- Shortens the travel of a 40 mm air cylinder from 50 to 40 mm by moving its front stop.
- Datum: the flat end face of the front collar. The piston's bumper, a urethane ring 34 mm outside and about 20 inside, must stop 10 mm behind it.
- The collar offers a spigot 20.04 mm across and 3 mm long. The part must stay on it without other fixings.
- A 16 mm rod slides through the middle.
- Air enters from the 40 mm bore's wall 2 mm behind the datum and must flow on to the piston.
- Stops press on it with up to 6.1 kN.
- Quantity: 8,000 a year.

A plain ring does all of this, so it is turned from 6061-T6 tube and tumbled to deburr it. It touches neither rod nor bore and needs no coating.

- Length is 10 mm, which is the travel to be taken away.
- The 20 mm bore presses on the spigot with 0.04 mm of interference and leaves 2 mm of room round the rod. A 0.5 mm chamfer leads it on.
- The outside is 35 mm. That backs the 34 mm bumper out to its rim and leaves a ring of room 2.5 mm wide for the air.
- Inside its chamfers the end face has about 580 mm², so 6.1 kN gives some 10 MPa.
- Both ends are alike, so it cannot be fitted the wrong way round.

CAD program (build123d, mm):

```python
"""Spacer. Alike at both ends."""

from build123d import *

EDGE = 0.3  # broken edges
LEAD = 0.5  # lead-in chamfers
HUB_D = 35  # leaves a ring of room for the air in the 40 mm bore
SPACER_L, SPACER_BORE = 10, 20  # the length cuts the travel from 50 to 40 mm


def half_section(*points):
    """A turned piece's outline, as (diameter, z) corners."""
    with BuildSketch(Plane.XZ) as section:
        Polygon(*[(d / 2, z) for d, z in points], align=None)
    return section.sketch


def groove_section(d0, d1, z0, z1):
    return half_section((d0, z0), (d1, z0), (d1, z1), (d0, z1))


def rims(part, *places):
    """The round edges of a turned piece at (diameter, z)."""
    return [e for e in part.edges().filter_by(GeomType.CIRCLE) for d, z in places
            if abs(2 * e.radius - d) < 1e-4 and abs(e.arc_center.Z - z) < 1e-4]


with BuildPart() as spacer:
    revolve(groove_section(SPACER_BORE, HUB_D, 0, SPACER_L), Axis.Z)
    chamfer(rims(spacer, (SPACER_BORE, 0), (SPACER_BORE, SPACER_L)), LEAD)
    chamfer(rims(spacer, (HUB_D, 0), (HUB_D, SPACER_L)), EDGE)

result = spacer.part
```
